Under a survey aircraft, a 0.8 mm plastic hatch holds a sprung parachute pack in its bay. It bends too easily alone and needs a stiffener on its inner face. Coordinates are from the aircraft's origin, x forward, y left.

- The bay is open from x = -141 to 9 and y = -44 to 44. The hatch must swing free of its walls.
- Load: 16 N from the springs and 11 N from the 0.19 kg pack at 6 g, spread over the face.
- Support: a hinge along the rear edge, and a latch arm under the front edge at y = 0.
- Two 2 mm hinge rivets pass at x = -135.5, y = ±6.
- Two pairs of 2 mm parachute lines leave over the front edge at y = ±31, through 5 mm wide notches in the hatch that reach back to x = 3.5.
- 60 a year, for -40 to +40 °C.

The load runs from the hinge at the back to a single latch point at the front, so the stiffener needs a strong middle bar and a closed frame to gather the rest. I cut it by laser from 3 mm birch plywood and bond it to the hatch.

It measures 148 × 86 mm, which leaves 1 mm to the bay's walls all round. Two windows of 120 × 26 mm remove what does little. They leave a middle bar 18 mm wide, side bars of 8 mm and end bars of 14 mm.

If the middle bar carried all 27 N over 150 mm, it would see 27 × 150 / 8 = 506 N mm. On 18 × 3 mm that is 19 MPa. Thin birch plywood bears that easily along the grain of its faces, where it breaks at about 60 MPa, but not across it, at about 10 MPa. So the face grain must run fore and aft, along the 148 mm.

The rivets pass through 2.2 mm holes in the rear bar, so they clamp hinge, hatch and wood together. The notches for the lines cut 4.5 mm into the front bar and leave 9.5 mm behind them.

The part in CadQuery (millimetres):

```python
"""Hatch stiffener. Bonded inside the parachute hatch, where it carries the pack from the hinge to the latch"""

import cadquery as cq

PLY = 3
CLEAR = {2: 2.2, 3: 3.4, 4: 4.5}  # clearance holes by thread
REAR_X = -144
CHUTE_OPENING, CHUTE_WAY = (-144.5, 13.5, 47), (REAR_X + PLY, 9, 44)  # the pack has 570 cm3, a third of a gram to each
CHUTE_X = sum(CHUTE_WAY[:2]) / 2
STIFFENER_PITCH, STIFFENER_WINDOW = 44, (120, 26)
HATCH_GAP = 0.5
OPENING_R = 5
LEAF_RIVETS = (9, 6)
RIVET_D = 2
BRIDLE_Y = 31
BRIDLE_NOTCH = (20, 5)

HINGE_RIVETS = [(CHUTE_OPENING[0] + LEAF_RIVETS[0], s * LEAF_RIVETS[1]) for s in (1, -1)]


def opening(fore_aft, gap=0.0):
    """A hatch opening seen from above, or the hatch that lies in it with a gap all round."""
    aft, fore, half = fore_aft
    return (
        cq.Workplane("XY")
        .center((aft + fore) / 2, 0)
        .rect(fore - aft - 2 * gap, 2 * (half - gap))
        .extrude(PLY)
        .edges("|Z")
        .fillet(OPENING_R - gap)
    )


def parachute_hatch_cuts():
    """Holes for the hinge's rivets, and notches for the bridle's legs."""
    return (
        cq.Workplane("XY")
        .pushPoints(HINGE_RIVETS)
        .circle(CLEAR[RIVET_D] / 2)
        .pushPoints([(CHUTE_OPENING[1], BRIDLE_Y), (CHUTE_OPENING[1], -BRIDLE_Y)])
        .slot2D(*BRIDLE_NOTCH)
        .extrude(PLY)
    )


windows = (
    cq.Workplane("XY")
    .center(CHUTE_X, 0)
    .rarray(1, STIFFENER_PITCH, 1, 2)
    .rect(*STIFFENER_WINDOW)
    .extrude(PLY)
    .edges("|Z")
    .fillet(OPENING_R)
)

result = opening(CHUTE_WAY, 2 * HATCH_GAP).cut(windows).cut(parachute_hatch_cuts())
```
